A tiny whistle, one in each of 12 boxes a year, is a brass tube with a 3.5 mm bore, blown from its foot at 500 Pa. Its mouth is cut in the wall from 3 mm above the foot, with a bevelled lip beyond it. This part closes the bore below the mouth and must send a thin, flat sheet of air along the wall at the lip, using about 9 cm³/s; it stays in for good and meets only room air.

The air needs one narrow way past an otherwise tight plug. Without loss, 500 Pa would drive it at about √(2 x 500 / 1.2) = 29 m/s. The entry and the friction along 3 mm of so shallow a way leave a mean of roughly 0.6 of that, so 9 cm³/s needs an opening of 0.52 mm².

A flat along the plug, 1.39 mm from its axis, leaves a gap 0.36 mm deep at the middle and 2.1 mm wide, which is the 0.52 mm² needed. A gap 0.3 mm deep would open only 0.4 mm², and its factor would fall to about 0.56, so it would pass 0.4 x 29 x 0.56 = 6.5 cm³/s, over a quarter too little. The bore's own wall closes the top of the windway, so the jet runs along the wall to the lip, and one cut of an end mill makes it. The plug is 3 mm long, so its end is flush with the start of the mouth. It has no lead-in, because the edge where the jet leaves should be sharp. At 3.47 mm across it slides into the bore and leaves room for solder. I turn it from C360 brass, which solders well to the tube and cuts without a burr.

CAD program (build123d, mm):

```python
"""Whistle plug."""

from build123d import *

WHISTLE_BORE = 3.5
PLUG_L = 3
WINDWAY = 0.36  # deep at the middle, for 9 cm3 of air a second at 500 Pa
PLUG = [(WHISTLE_BORE - 0.03, 0, PLUG_L)]


def block(x0, x1, y0, y1, z0, z1, mode=Mode.ADD):
    with Locations(((x0 + x1) / 2, (y0 + y1) / 2, (z0 + z1) / 2)):
        Box(abs(x1 - x0), abs(y1 - y0), abs(z1 - z0), mode=mode)


def shaft(steps, lead=0.1):
    """A stepped shaft about Z, with a lead-in at each end."""
    outline = [(0, steps[0][1])] + [(d / 2, z) for d, *ends in steps for z in ends] + [(0, steps[-1][2])]
    (r0, z0), (r1, z1) = outline[1], outline[-2]
    outline = [outline[0], (r0 - lead, z0), (r0, z0 + lead), *outline[2:-2], (r1, z1 - lead), (r1 - lead, z1), outline[-1]] if lead else outline
    add(Solid.revolve(Face(Wire.make_polygon([(r, 0, z) for r, z in outline])), 360, Axis.Z))


with BuildPart() as plug:
    shaft(PLUG, 0)
    block(-2, 2, WHISTLE_BORE / 2 - WINDWAY, 2, 0, PLUG_L, Mode.SUBTRACT)

result = plug.part
```
